A stiff carrier is wanted for the rubber seal of a ball bearing. It closes the gap between the rings and stays fixed in the outer one.

Heights are from the ball plane. The outer ring has a flat shoulder at 7.7, from 67 to 70 mm diameter. Above it is a groove 71 mm across, from 7.7 to 9.2, behind a 70 mm mouth that the part must pass. The inner ring's land, 50.5 mm, turns inside; the rubber bonded to your part bridges the last few millimetres to it. The cage comes up to 7.0 below, and a spinning disc has its back at 10.0 above.

Grease may push outward with up to 1 bar, which is 196 N over the whole seal. It is fitted once and never removed. Quantity: 200,000 a year, two per bearing.

The difficulty is to pass a 70 mm mouth and then hold in a 71 mm groove. A snap ring would add a piece, so I let the sheet itself do it: the plate is drawn with an upright rim that passes the mouth, and a die curls the rim outward once it lies on the shoulder. Set, the curl is a half round of 0.75 mm radius that fills the groove's 1.5 mm and locks against the 196 N. How far it can roll under pressure is to be tested.

That needs soft steel: DC01, 0.5 mm thick, blanked, drawn and pierced. The flat lies at 7.7 mm, 0.7 clear of the cage, and the curl ends 0.8 below the spinning disc. The 54.5 mm hole leaves 2 mm all round to the land, so steel never touches it and the rubber has room to flex. A phosphate coat and a bonding agent give the rubber its bond.

The model, in CadQuery:

```python
"""Seal plate. Drawn as set: it lies on the outer ring's shoulder, and its curled rim fills the groove."""

import cadquery as cq

SEAL_Z, SEAL_GROOVE_WIDTH, SEAL_GROOVE_D = 7.7, 1.5, 71
PLATE_ID, PLATE_SHEET = 54.5, 0.5

curl = SEAL_GROOVE_WIDTH / 2
curl_x, curl_z = SEAL_GROOVE_D / 2 - curl, SEAL_Z + curl
curl_inner = curl - PLATE_SHEET

plate = (
    cq.Workplane("XZ")
    .moveTo(PLATE_ID / 2, SEAL_Z)
    .lineTo(curl_x, SEAL_Z)
    .threePointArc((curl_x + curl, curl_z), (curl_x, curl_z + curl))
    .lineTo(curl_x, curl_z + curl_inner)
    .threePointArc((curl_x + curl_inner, curl_z), (curl_x, curl_z - curl_inner))
    .lineTo(PLATE_ID / 2, SEAL_Z + PLATE_SHEET)
    .close()
    .revolve(360, (0, 0, 0), (0, 1, 0))
)

result = plate
```
